A toy and its remote each hold a row of AAA cells in a plastic bay. This part ends the row electrically and passes its current to a wire.

- It stands against the bay's end wall. The cell's axis is 5.3 mm above the bay's floor; the door is 10.8 mm above it.
- In some places it meets the cell's plus cap, 3.7 mm across. In others a coil spring, 6.5 mm across, is soldered to it on the cell's axis.
- The next cell's axis is 11 mm to one side; its contact must not be touched.
- The floor is 1.3 mm thick and has one slot, 2.92 x 0.42 mm, against the end wall under the cell's axis.
- Behind the floor, a wire of 0.8 mm over its insulation is soldered on.
- Load: 4 N from the spring, and up to 0.8 A.
- It must stay put when cells are changed, with nothing added to hold it.
- 400,000 a year.

A flat plate does the whole job, so it is pierced and blanked from 0.5 mm spring steel strip in one stroke, with no bend. Nickel plating lets it take solder and keeps the contact face clean.

The plate is 8 mm wide and 9 mm high. That covers the soldered spring, which spans 2.05 to 8.55 mm above the floor, and leaves room to the next contact and the door.

A 3 mm tail goes through the slot with 0.08 mm of interference. Its barbs start 1.45 mm below the plate, just past the 1.3 mm floor, and stand out 0.3 mm on each side, so they catch behind it. Below them the tail narrows to 2.4 mm and leads itself into the slot.

The wire goes through a 1 mm eye, 0.5 mm clear of the floor's underside, with about 1.1 mm of steel on each side.

The part in FreeCAD (millimetres):

```python
"""End contact."""

import math
import FreeCAD as App
import Part
from FreeCAD import Vector

CELL_PITCH = 11
CONTACT_T, CONTACT_W, CONTACT_H, TAIL_W, TAIL_BARB = 0.5, 8, 9, 3, 0.3
TAIL_L, TAIL_EYE = {1: 3.8, 2: 2.4}, (2.3, 1)  # by the cells that a contact serves; an end contact's eye for its wire, depth and diameter
BAY_WALL = 1.3


def outline(corners):
    """A polygon with rounded corners (u, v, radius)."""
    points = [Vector(u, v, 0) for u, v, _ in corners]
    path = []
    for k, (p, (_, _, r)) in enumerate(zip(points, corners)):
        if not r:
            path.append([p])
            continue
        a = (p - points[k - 1]).normalize()
        b = (points[(k + 1) % len(points)] - p).normalize()
        bend = a.getAngle(b)
        leg = r * math.tan(bend / 2)
        path.append([p - a * leg, p + (b - a).normalize() * (leg * math.tan(bend / 4)), p + b * leg])
    edges = []
    for here, then in zip(path, path[1:] + path[:1]):
        if len(here) > 1:
            edges.append(Part.Arc(*here).toShape())
        edges.append(Part.LineSegment(here[-1], then[0]).toShape())
    return Part.Wire(edges)


def cell_rows(cells):
    return [(k - (cells - 1) / 2) * CELL_PITCH for k in range(cells)]


def contact_outline(cells):
    """A contact plate for one cell or two, with a tail under each whose barbs catch behind the bay's floor."""
    wide, catch = CONTACT_W / 2 + (cells - 1) * CELL_PITCH / 2, -BAY_WALL - 0.15
    edge = [(TAIL_W / 2, 0, 0), (TAIL_W / 2, catch, 0), (TAIL_W / 2 + TAIL_BARB, catch, 0), (TAIL_W / 2 + TAIL_BARB, catch - 0.2, 0), (TAIL_W / 2 - 0.3, -TAIL_L[cells], 0.3)]
    tails = [(y + s * u, v, r) for y in cell_rows(cells) for s in (-1, 1) for u, v, r in edge[::-s]]
    return [*tails, (wide, 0, 0.5), (wide, CONTACT_H, 1.5), (-wide, CONTACT_H, 1.5), (-wide, 0, 0.5)]


cells = 1

plate = Part.Face(outline(contact_outline(cells))).extrude(Vector(0, 0, CONTACT_T))
if cells == 1:
    plate = plate.cut(Part.makeCylinder(TAIL_EYE[1] / 2, CONTACT_T + 2, Vector(0, -TAIL_EYE[0], -1)))

result = plate
Part.show(result)
```
